- Two of these, face to face, form the fork that joins a walking robot's hip to its thigh.
- Datum: pitch axis = z, joint face z 0, x down, y forward, mm. This half lies above z 0.
- Hip drum above: roll axis along y at x −38; flat underside at x −24.5; faces at y ±22.5. Each face has round-ended keys 4 wide and 1.2 high on z 0, x −54 to −43.5 and −32.5 to −26, and M2.5 screws at x −38, z ±8.
- Room round the drum: R 30 about the roll axis, y ±28.5, heads (2.1) included.
- Thigh servo: horn face z 20.5, 20 across; tapered tenon 18 x 4 x 1.6 along x, flanks 10°; M2.5 on a 16 mm circle, 45° off it.
- Thigh: 19.6 half thick, swings 60° each way. Its top is R 17.6 behind the axis and fuller in front: swung 60° forward, it rises to x −20.2.
- A ribbon lead passes down the middle.
- Peak torque 2.2 N m about either axis.
- 8,000 a year.

An open fork under 2.2 N m about two axes needs stiffness, so it is moulded in 30% glass-filled nylon. The two halves are identical: turned over, one becomes the other, and a single mould makes all four.

- Two tabs, 2.8 mm thick, reach up over the drum's faces. Grooves in them slide onto the keys and carry the roll torque. With 1.1 N m a tab and 19.5 mm between key centres, each key takes 56 N. The shorter one has 2.5 x 1 mm of straight flank, which makes 22 MPa. The tabs' outer faces lie at y 25.6 by the screws, which leaves the screw heads 0.8 of room.
- A hollow crossbar, 6 deep, ends at x −18.3, just above the hanging thigh. It must stay open below: swung forward, the thigh's front rises 1.9 into the hollow, and clears its roof at x −22.3 by 2.1. An opening 24 mm wide, 9 in each half, passes the lead.
- The ear is R 17.5 and 26.5 out. A pad on the horn has a pocket with the tenon's taper, so the screws draw it home without play.

Slides core the tabs' screw holes.

The model, in CadQuery:

```python
"""Hip yoke."""

import math
import cadquery as cq

WALL = 2
DRAFT = 1
RIB_DRAFT = 0.6
PLAY = 0.15  # a side, round a nested part
HORN_Z = 20.5
HORN_PCD = 16
TENON_L = 18
TENON_W = 4
TENON_FLANK = 10
HORN_CLEAR, HORN_SINK = 2.8, 5.5  # for pan heads ISO 7045 M2.5
FORK = 26.5  # half width of a moulded fork
HIP_DROP = 38
DRUM_FLAT = 13.5
DRUM_KEY_W = 4
DRUM_KEY_H = 1.2
YOKE_R, YOKE_BAR, TAB_R, TAB_T, TAB_REACH = 17.5, 6, 15, 3, 20


def lean(height, draft):
    return abs(height) * math.tan(math.radians(draft))


def rib(corners, tip, root):
    """A rib or core blade that has this outline at its tip and thickens toward its root."""
    return (
        cq.Workplane("XY", origin=(0, 0, root))
        .polyline(corners)
        .close()
        .offset2D(lean(tip - root, RIB_DRAFT), "intersection")
        .extrude(tip - root, taper=RIB_DRAFT)
    )


def horn_pad(length, width, along):
    """A rounded pad that hangs from the fork's wall down to the horn and thickens toward the wall."""
    root = FORK - 1
    grow = 2 * lean(root - HORN_Z, RIB_DRAFT)
    return (
        cq.Workplane(cq.Plane(origin=(0, 0, root), xDir=along, normal=(0, 0, -1)))
        .slot2D(length + grow, width + grow)
        .extrude(root - HORN_Z, taper=RIB_DRAFT)
    )


YOKE_TOP, TAB_Y = DRUM_FLAT + 0.2 - HIP_DROP, HORN_Z + WALL


def yoke_body(z0, z1, edge, inset=0):
    """A belt round the pitch horn and the two ends of the bar, with the edge at z1 rounded."""
    x, y = YOKE_TOP + 3.3, 23
    r, horn_r = 3.3 - inset, YOKE_R - inset
    way = math.atan2(y, -x) - math.asin((horn_r - r) / math.hypot(x, y))
    nx, ny = math.sin(way), math.cos(way)
    middle = math.radians(225) + way / 2
    mx, my = r * math.cos(middle), r * math.sin(middle)
    return (
        cq.Workplane("XY", origin=(0, 0, z0))
        .moveTo(x - r, -y)
        .threePointArc((x + mx, -y + my), (x + r * nx, -y - r * ny))
        .lineTo(horn_r * nx, -horn_r * ny)
        .threePointArc((horn_r, 0), (horn_r * nx, horn_r * ny))
        .lineTo(x + r * nx, y + r * ny)
        .threePointArc((x + mx, y - my), (x - r, y))
        .close()
        .extrude(z1 - z0, taper=DRAFT)
        .faces(">Z")
        .edges()
        .fillet(edge)
    )


TAB_TIP = -HIP_DROP - TAB_REACH

tip, root, inside, outside = TAB_TIP, YOKE_TOP + 3, TAB_Y + 0.2, TAB_Y + TAB_T
round_end = (
    cq.Workplane("XZ")
    .polyline([(tip, 0), (root + 1, 0), (root + 1, TAB_R), (tip + 0.3, TAB_R)])
    .close()
    .extrude(40, both=True)
    .faces(">Z")
    .edges("<X")
    .fillet(TAB_R - 1)
)
tab = rib(
    [(tip - 1, inside + 1), (tip + 4, inside), (root, inside), (root, outside), (tip - 1, outside)],  # with a lead-in
    TAB_R + 0.5,
    0,
).intersect(round_end)

# The room for the thigh
notch_x, notch_top = YOKE_TOP + YOKE_BAR, HORN_Z + 0.6
thigh_room = (
    cq.Workplane("XZ")
    .polyline(
        [
            (notch_x - lean(2, DRAFT), -2),
            (notch_x + 90, -2),
            (notch_x + 90, notch_top),
            (notch_x + lean(notch_top, DRAFT), notch_top),
        ]
    )
    .close()
    .extrude(50, both=True)
    .faces(">Z")
    .edges("<X")
    .fillet(3.5)
)

# The way for the lead
lead_way = cq.Workplane("XY", origin=(YOKE_TOP + 1, 0, -1)).rect(6, 24).extrude(10, taper=DRAFT)

# Half of the groove in each tab that slides onto the drum's keys
groove_y0, groove_y1 = TAB_Y - 1, TAB_Y + DRUM_KEY_H + PLAY
groove = rib(
    [
        (TAB_TIP - 2, groove_y0),
        (YOKE_TOP - 0.5, groove_y0),
        (YOKE_TOP - 0.5, groove_y1),
        (TAB_TIP - 2, groove_y1),
    ],
    DRUM_KEY_W / 2 + 0.05,
    -1,
)

half = (
    yoke_body(0, FORK, 2.5)
    .union(tab)
    .union(tab.mirror("XZ"))
    .cut(yoke_body(-1, FORK - WALL, 0.5, WALL))
    .cut(thigh_room)
    .cut(lead_way)
    .cut(groove)
    .cut(groove.mirror("XZ"))
)

# Where the fork bears on the horn: a pad with a pocket for the horn's tenon and two sunk screw holes
half = half.union(horn_pad(HORN_PCD + 8.6, 8.6, (-1, 1, 0))).union(horn_pad(TENON_L + 4, TENON_W + 4, (1, 0, 0)))

# The pocket has the same taper as the tenon, so that the screws draw it home without play
flank = 2 * lean(1, TENON_FLANK)
half = half.cut(
    cq.Workplane("XY", origin=(0, 0, HORN_Z - 1))
    .slot2D(TENON_L + flank, TENON_W + flank)
    .extrude(FORK - WALL - HORN_Z + 1, taper=TENON_FLANK)
)

screw = HORN_PCD / 2 * math.sqrt(0.5)
screws = [(-screw, screw), (screw, -screw)]
half = half.cut(
    cq.Workplane("XY", origin=(0, 0, HORN_Z - 1))
    .pushPoints(screws)
    .circle(HORN_CLEAR / 2)
    .extrude(FORK - HORN_Z + 1)
)
sink_z = HORN_Z + WALL
sink_h = FORK + 1 - sink_z
for x, y in screws:
    half = half.cut(
        cq.Workplane(
            obj=cq.Solid.makeCone(
                HORN_SINK / 2,
                HORN_SINK / 2 + lean(sink_h, RIB_DRAFT),
                sink_h,
                cq.Vector(x, y, sink_z),
                cq.Vector(0, 0, 1),
            )
        )
    )

half = half.cut(
    cq.Workplane("XZ").center(-HIP_DROP, HORN_PCD / 2).circle(HORN_CLEAR / 2).extrude(40, both=True)
)

result = half
```
